A trigger lead with a push-on receptacle for 2.8 x 0.8 mm tabs (DIN 46244) plugs onto this part, which passes its signal to an AWG24 wire inside a power module. Counted from the heat sink, the cover's face is at 21.5 mm with a slot of 3.5 x 1.5 mm, and at least 7 mm must stand free above it. The foot goes into a socket whose floor is at 5.5 mm and measures 3 x 1 mm; a hard fill lies between 13.5 and 19 mm, and the wire joins within it. Plugging pushes or pulls with up to 50 N. The nearest neighbour stands 4.6 mm away, centre to centre. Four per module make 160,000 a year.

The receptacle fixes the section at 2.8 x 0.8 mm. Brass is springy enough not to bend when plugged, and tin keeps the contact clean and takes solder.

The tab is 24 mm long, from the socket's floor to 29.5 mm, so 8 mm stand free. A push goes down into the socket. A pull is held by shoulders 4.8 mm wide and 1.5 mm high, which end at 17.8 mm in the hard fill: 50 N on 1.6 mm² is 31 MPa.

A 1 mm eye at 15 mm takes the wire, and the fill then covers the joint. The receptacle's 1.2 mm detent hole leaves webs of 0.8 mm, one thickness, which the punch needs. The outline is blanked. Bevels of 10° over the last 1 mm of both faces help the receptacle open.

The part in OpenSCAD (millimetres):

```openscad
// Tab.

$fn = 96;

FLOOR_Z = 5.5;
SEAT_Z = 28;
TERMINAL_T = 1.5;
TOP_Z = SEAT_Z + TERMINAL_T;
TAB_W = 2.8;
TAB_T = 0.8;
TAB_TIP = 0.7;
TAB_R = 0.4;
TAB_HOLE = 1.2;
TAB_HOLE_DROP = 1.8;
// on both faces of the tip
BEVEL_L = 1;
BEVEL_ANGLE = 10;
// shoulders that key the tab in the epoxy
LUG_W = 4.8;
LUG_H = 1.5;
LUG_Z = 17.8;
// solder eye
WIRE_Z = 15;
WIRE_HOLE = 1;
TAB_EDGE = [
    [TAB_W / 2, FLOOR_Z],
    [TAB_W / 2, LUG_Z - LUG_H],
    [LUG_W / 2, LUG_Z - LUG_H],
    [LUG_W / 2, LUG_Z],
    [TAB_W / 2, LUG_Z],
    [TAB_W / 2, TOP_Z - TAB_TIP],
    [TAB_W / 2 - TAB_TIP, TOP_Z]
];
TAB_OUTLINE = concat(
    TAB_EDGE,
    [for (i = [len(TAB_EDGE) - 1 : -1 : 0]) [-TAB_EDGE[i][0], TAB_EDGE[i][1]]]
);
eps = 0.1;

module flat() {
    difference() {
        // Inner corners, then outer corners
        offset(r = -TAB_R) offset(delta = TAB_R)
            offset(r = TAB_R) offset(delta = -TAB_R)
                polygon(TAB_OUTLINE);
        translate([0, TOP_Z - TAB_HOLE_DROP]) circle(d = TAB_HOLE);
        translate([0, WIRE_Z]) circle(d = WIRE_HOLE);
    }
}

module bevel() {
    slope = tan(BEVEL_ANGLE);
    rotate([90, 0, 0])
        linear_extrude(height = 2 * TAB_W, center = true)
            polygon([
                [TAB_T / 2 + eps * slope, TOP_Z - BEVEL_L - eps],
                [TAB_T / 2 + eps * slope, TOP_Z + eps],
                [TAB_T / 2 - (BEVEL_L + eps) * slope, TOP_Z + eps]
            ]);
}

module tab() {
    difference() {
        rotate([90, 0, 90])
            linear_extrude(height = TAB_T, center = true)
                flat();
        // Bevels, which open the receptacle
        bevel();
        mirror([1, 0, 0]) bevel();
    }
}

tab();
```
